Two hand-set slides, one radial and one upright, position a welding torch, and one moving body must join them at right angles. The slides face each other 4 mm apart. Take the mid plane between them as datum. Each has a channel 37 mm wide and 16.5 mm deep, 85 mm long inside, with two 8 mm rods 24 mm apart and an M8 screw midway between them, all 11 mm from the datum. The upright slide's centre is 22 mm further out and 14.5 mm lower than the radial one's. The rods run in bushes 10 mm outside and 12 mm long, and each screw in a nut 11 mm across and 20 mm long. The radial screw comes in from the inner end and the upright one from the top, and each reaches 68 mm into its channel. At least 40 mm of travel in all is wanted on each slide, under an overhang of 11 N m. Dusty air; 60 a year.

Squareness between the two slides decides this part, so it is one block and not two bolted together. It is milled from 6061 and anodised, and each slide's rod bores are reamed in one set-up.

Each half is 41 mm long, which leaves 85 − 41 = 44 mm of travel. Bushes at both ends stand 29 mm apart between centres, so 11 N m loads them with 380 N over two rods: 190 N on 8 x 12 mm, or 2 MPa. A shorter block would travel further but load the bushes more.

The halves are 36.4 mm wide, 0.3 mm clear of each channel wall, and stay 0.7 mm off its floor. A web 3.6 mm thick joins them across their offset and runs in the 4 mm gap. The nut's seat stops at a shoulder 20 mm deep, and a 9 mm hole lets the screw through. Between nut and bush bores 1.5 mm of metal remains.

CAD program (build123d, mm):

```python
"""Cross carriage. One block for both slides, drawn lying down: z = 0 is the mid plane between them, x points outward and y down in use.
The half below z = 0 runs along x in the radial slide, the half above it along y in the upright slide."""

from build123d import *

CLEAR = {3: 3.4, 4: 4.5, 5: 5.5, 6: 6.6, 8: 9}
LEAD_IN = 0.5
LEFT = (-1, 0, 0)
FRONT = (0, -1, 0)
SLIDE_T = 24
SLIDE_GAP = 4
SLIDE_BACK = 7.5
SCREW_AXIS = 15
ROD_D = 8
ROD_AT = 12
CARRIAGE_L, CARRIAGE_W, CARRIAGE_CLEAR = 41, 36.4, 0.7
CARRIAGE_AXIS = SLIDE_T - SCREW_AXIS + SLIDE_GAP / 2
ROD_BUSH, LEAD_NUT_D, LEAD_NUT_L = (ROD_D + 0.03, 10, 12), 11, 20
LEAD_D = 8
CROSS_OUT, CROSS_DOWN = 22, 14.5  # from the carriage's radial half to its height half
BELOW = (Align.CENTER, Align.CENTER, Align.MAX)


def facing(spots, out, frame=Location()):
    """A place at each spot, with its z pointing out of the face."""
    return [frame * Plane(origin=p, z_dir=out).location for p in spots]


def block(xs, ys, zs, mode=Mode.ADD):
    with Locations((min(xs), min(ys), min(zs))):
        Box(*(abs(b - a) for a, b in (xs, ys, zs)), align=Align.MIN, mode=mode)


def both(size):
    return -size / 2, size / 2


def drill(spots, out, d, depth):
    with Locations(*facing(spots, out)):
        Cylinder(d / 2, depth, align=BELOW, mode=Mode.SUBTRACT)


def sink(spots, out, d, mouth):
    with Locations(*facing(spots, out)):
        Cone(d / 2, mouth / 2, (mouth - d) / 2, align=BELOW, mode=Mode.SUBTRACT)


def ream(spots, out, d, depth, blind=False):
    """A fitting hole with its lead-in; a small blind one has the drill's room under the reamer."""
    drill(spots, out, d, depth)
    sink(spots, out, d, d + 2 * (LEAD_IN if d >= 6 else 0.3))
    if blind:
        drill(spots, out, d - 0.2, depth + 1)


high, waist = SLIDE_GAP / 2 + SLIDE_T - SLIDE_BACK - CARRIAGE_CLEAR, SLIDE_GAP / 2 - 0.2
with BuildPart() as part:
    block((-CARRIAGE_L / 2, CROSS_OUT + CARRIAGE_W / 2), (-CARRIAGE_W / 2, CROSS_DOWN + CARRIAGE_L / 2), (-waist, waist))
    block(both(CARRIAGE_L), both(CARRIAGE_W), (-high, 0))
    with Locations((CROSS_OUT, CROSS_DOWN)):
        block(both(CARRIAGE_W), both(CARRIAGE_L), (0, high))
    for spot, out in ((lambda across: (-CARRIAGE_L / 2, across, -CARRIAGE_AXIS), LEFT), (lambda across: (CROSS_OUT + across, CROSS_DOWN - CARRIAGE_L / 2, CARRIAGE_AXIS), FRONT)):
        ream([spot(-ROD_AT), spot(ROD_AT)], out, ROD_BUSH[1], CARRIAGE_L)
        drill([spot(0)], out, CLEAR[LEAD_D], CARRIAGE_L)
        ream([spot(0)], out, LEAD_NUT_D, LEAD_NUT_L)

result = part.part
```
